A tool disc is moved on by a Geneva wheel with 24 slots, and the part wanted carries the two rollers that drive it, opposite each other at 25 mm radius, on a gearbox shaft 191.5 mm from the disc's axis. The shaft is 18 mm thick, turns at 43 rpm and ends 4 mm behind the wheel's rear face, with a 6 × 6 × 32 mm key that starts 3 mm further back; at rest the key points up, the disc's axis lies down to the left at 45°, and the rollers must stand square to that line. The rollers are 16 mm cam followers, 11 mm wide, on 6 mm studs with 8 mm plain and 8 mm threaded; the gearbox can give 45 N m, which puts 45 / 0.025 = 1.8 kN on one of them, the room is 80 mm in diameter, narrowing to 60 mm from 31 mm behind the wheel and ending at 47 mm, and 400 a year are needed.

The driver is a flange for the rollers on a hub for the key, both round, so I turn it in one piece from C45 and blacken it.

The flange is 16 mm thick, as long as the studs: the first 8 mm of each hole fit the plain part closely, and the rest is thread. A diameter of 68 mm just covers the rollers, which reach out to 33 mm, and leaves 6 mm all round in the 80 mm opening.

The hub is 40 mm in diameter, and the whole piece 45 mm long, so the key lies inside it over its full length. At 45 N m the key carries 45 / 0.009 = 5.0 kN on 2.5 × 26 mm, or 77 MPa, which C45 takes easily. An M6 set screw over the key keeps the driver from creeping along the shaft.

The roller holes lie at 45° to the keyway. With the key upright, the rollers then stand square to the line between the two axes, where both sit in their slots.

CAD program (FreeCAD, mm):

```python
"""Geneva driver. The origin is on the shaft's axis in the flange's front face, 0.5 mm behind the wheel's rear face.
z points toward the wheel, and x toward the key, which is up at rest."""

import FreeCAD as App
import Part
from FreeCAD import Vector

CRANK_R = 25
DRIVER_ANGLE = 45
DRIVER_L = 45
DRIVER_T = 16
DRIVER_BORE = 18
DRIVER_KEYWAY = (6, 11.8)
DRIVER_D = 68
DRIVER_HUB_D = 40
RIGHT = Vector(1, 0, 0)
UP = Vector(0, 0, 1)
LEAD = 0.5


def circle_of(radius, count, start=0, z=0):
    return [App.Rotation(UP, start + 360 * k / count).multVec(Vector(radius, 0, z)) for k in range(count)]


CRANK_PINS = circle_of(CRANK_R, 2, DRIVER_ANGLE)
DRIVER_SET_SCREW = Vector(19.5, 0, -30)


def turned(outline):
    """Revolves an outline of (radius, height)."""
    points = [Vector(r, 0, z) for r, z in outline]
    face = Part.Face(Part.makePolygon(points + points[:1]))
    return face.revolve(Vector(0, 0, 0), UP, 360)


width, top = DRIVER_KEYWAY  # DIN 6885
bore_r, hub_r, driver_r = DRIVER_BORE / 2, DRIVER_HUB_D / 2, DRIVER_D / 2

# Hub and disc, with chamfered ends and bore mouths
driver = turned([
    (bore_r + LEAD, -DRIVER_L),
    (hub_r - LEAD, -DRIVER_L),
    (hub_r, -DRIVER_L + LEAD),
    (hub_r, -DRIVER_T),
    (driver_r, -DRIVER_T),
    (driver_r, -LEAD),
    (driver_r - LEAD, 0),
    (bore_r + LEAD, 0),
    (bore_r, -LEAD),
    (bore_r, -DRIVER_L + LEAD),
])

# Keyway
driver = driver.cut(Part.makeBox(top, width, DRIVER_L, Vector(0, -width / 2, -DRIVER_L)))

# Crank pin holes
for pin in CRANK_PINS:
    driver = driver.cut(Part.makeCylinder(3, DRIVER_T, pin - UP * DRIVER_T, UP))

# Set screw hole, from 1 mm outside its place into the keyway
driver = driver.cut(Part.makeCylinder(3, 10, DRIVER_SET_SCREW + RIGHT * (1 - 10), RIGHT))

result = driver
Part.show(result)
```
